Design the plate between a pitching stage and the fixed hub of a turntable. It is also the pitch stop. Datum: the point where the pitch axis (x) crosses the roll axis (y), z up.
- Two brackets carry it at z = 32, each with M3 holes at x = ±24, y = ±15.
- The hub stands on it at z = 38. Three M2 screws on a 9 mm radius, at 60, 180 and 300 degrees, hold it down. Two 3 mm dowels at y = ±8.5 keep it from turning, and must sit without play.
- Cables pass through the hub's 11 mm bore.
- The surrounding frame has round bosses, 24 mm across, on the roll axis from |y| = 34 to 46. The stage works to 30 degrees, and must come to rest on them by about 32.

The pan drive twists the hub with 0.6 N m. A knock lands on the stop with 82 N. Quantity: 50 a year.

The stop fixes the outline. The plate's lower edge at y = 29, z = 32 drops to z = 11.8 when it is turned by 32 degrees, and the boss's top is at 12. At 30 degrees it still clears by about 1 mm. So a rounded nose reaches y = 29 at front and rear, and the rest stops at y = 21.

The plate is 66 mm wide and 6 thick, as the two levels give. It is PETG, printed flat, so bending at the nose runs along the layers. 82 N x 8 mm on a 30 mm width gives about 4 MPa for solid plastic.

The hub's twist goes into the dowels: 0.6 N m over 17 mm is 35 N each. Printed holes are too coarse to hold them without play, so these two are reamed to 2.97 mm. The M2 holes have clearance and only clamp.

The 11 mm cable hole has a 1 mm chamfer underneath, where the leads bend.

The model, in build123d:

```python
"""Pan plate. The origin is in the middle of its underside, 32 above the point where the pitch and roll axes cross."""

import math
from build123d import *

CLEAR = {2: 2.4, 2.5: 2.9, 3: 3.4, 4: 4.5, 6: 6.6}  # clearance holes
DOWEL_HOLE = 2.97
STAGE_SCREWS = (24, 15)
PLATE_T = 6
PLATE_HALF = 33
PLATE_OUTLINE = ((PLATE_HALF, 21), (15, 21), (6.3, 27.5))  # along y
THROAT_D = 11
HUB_SCREWS_R = 9
HUB_DOWELS_R = 8.5
UP = (Align.CENTER, Align.CENTER, Align.MIN)
CUT = Mode.SUBTRACT
SIDES = (1, -1)  # right, left
CENTRE = [(0, 0)]


def polar(r, degrees):
    return r * math.cos(math.radians(degrees)), r * math.sin(math.radians(degrees))


def corners(u, v):
    return [(a * u, b * v) for a in SIDES for b in SIDES]


def along(axis, spots, span):
    """Places at the start of span, pointing to its end. Spots are (y, z) for "x", (x, z) for "y" and (x, y) for "z"."""
    start, way = span[0], math.copysign(1, span[1] - span[0])
    point = {"x": lambda u, v, w: (w, u, v), "y": lambda u, v, w: (u, w, v), "z": lambda u, v, w: (u, v, w)}[axis]
    return [Location(Plane(point(u, v, start), x_dir=point(1, 0, 0), z_dir=point(0, 0, way))) for u, v in spots]


def boss(axis, spots, d, span, mode=Mode.ADD):
    with Locations(*along(axis, spots, span)):
        Cylinder(d / 2, abs(span[1] - span[0]), align=UP, mode=mode)


def hole(axis, spots, d, span, lead=0):
    """A hole from its mouth to its floor, with a lead-in chamfer at the mouth."""
    boss(axis, spots, d, span, CUT)
    if lead:
        with Locations(*along(axis, spots, span)):
            Cone(d / 2 + lead, d / 2, lead, align=UP, mode=CUT)


flip = lambda spots: [(x, -y) for x, y in spots]


def circles(spots, d):
    with Locations(*spots):
        Circle(d / 2, mode=CUT)


HUB_ANGLES = (60, 180, 300)
HUB_SPOTS = [polar(HUB_SCREWS_R, a) for a in HUB_ANGLES]
DOWEL_SPOTS = [(0, s * HUB_DOWELS_R) for s in SIDES]

nose = PLATE_OUTLINE[-1]
with BuildPart() as plate:
    with BuildSketch():
        with BuildLine():
            Polyline(*flip(PLATE_OUTLINE)[::-1], *PLATE_OUTLINE)
            mirror(about=Plane.YZ)
            for end in SIDES:
                ThreePointArc((nose[0], end * nose[1]), (0, end * (nose[1] + 1.5)), (-nose[0], end * nose[1]))
        make_face()
        circles(corners(*STAGE_SCREWS), CLEAR[3])
        circles(HUB_SPOTS, CLEAR[2])
    extrude(amount=PLATE_T)
    hole("z", CENTRE, THROAT_D, (0, PLATE_T), 1)
    hole("z", DOWEL_SPOTS, DOWEL_HOLE, (PLATE_T, 0), 0.3)

result = plate.part
```
